This piece closes the top of a manipulator's lifting beam between its two side plates. Datum: beam pivot; x along the beam, z up.

- Side plates: 97.3 mm apart inside, 6.35 mm thick. Their upper edges run from z = 49 at x = 130 up to 68 at x = 760, and down to 53 at x = 1170. They are straight but for a crown of radius 2000 between x = 697 and x = 840.
- Two flat strips close the beam's underside, from x = 60 to 590 and from x = 870 to 1210. Between them it is open for the lift cylinder's rod.
- The beam bends with up to 1.9 kNm near x = 711, and it must not twist when a door is pushed sideways.
- Four air and control lines, up to 8 mm thick, enter from above just past the pivot's boss and leave from above before the head's pin at x = 1300. The head also swings there. Keep the first 120 mm and the last 120 mm open.
- Joined to the plates from above, then painted. Twelve a year.

Closing the box gives the beam its stiffness in twist; the opening below is short, and the closed lengths on both sides of it hold the plates there. A strip far from the middle line also takes much of the bending. So the strip should follow the plates' upper edges. A straight one between the same ends would lie 17 mm lower at x = 760, close to where the moment peaks. One bend of 3.8° there puts it right.

It runs from x = 130 to x = 1170, which leaves both ends open for the lines and for the head. Its top lies 3.7 to 5 mm below the plates' edges, least at the bend, and that step holds a fillet weld along each side.

The strip is S355, 6.35 mm thick like the plates, so both sides of the weld heat alike. It is laser-cut 97.3 mm wide and bent once in a press brake, on a 16 mm inside radius.

The model, in CadQuery:

```python
"""Beam top. The origin is the end of its underside that lies at x = 130, z = 39 from the beam's pivot; the first leg is drawn level, and rises by 1.7 degrees in the beam."""

import math
import cadquery as cq


def slope_of(start, end):
    return math.degrees(math.atan2(end[1] - start[1], end[0] - start[0]))


T6 = 6.35
BEAM_W = 110
BEAM_INSIDE = BEAM_W - 2 * T6
BEAM_TOP = [(130, 39), (760, 58), (1170, 43)]  # the strip's underside, x and z from the beam's pivot

FIRST_LEG = math.dist(*BEAM_TOP[:2])
SECOND_LEG = math.dist(*BEAM_TOP[1:])
BEND = slope_of(*BEAM_TOP[1:]) - slope_of(*BEAM_TOP[:2])  # negative: turns down
BEND_R = 2.5 * T6  # inside radius


def on_bend(radius, degrees):
    """A point on the bend, whose centre lies below the end of the first leg."""
    angle = math.radians(90 + degrees)
    return FIRST_LEG + radius * math.cos(angle), -BEND_R + radius * math.sin(angle)


result = (
    cq.Workplane("XZ")
    .lineTo(FIRST_LEG, 0)
    .threePointArc(on_bend(BEND_R, BEND / 2), on_bend(BEND_R, BEND))
    .polarLine(SECOND_LEG, BEND)
    .polarLine(T6, BEND + 90)
    .polarLine(SECOND_LEG, BEND + 180)
    .threePointArc(on_bend(BEND_R + T6, BEND / 2), (FIRST_LEG, T6))
    .lineTo(0, T6)
    .close()
    .extrude(BEAM_INSIDE / 2, both=True)
)
```
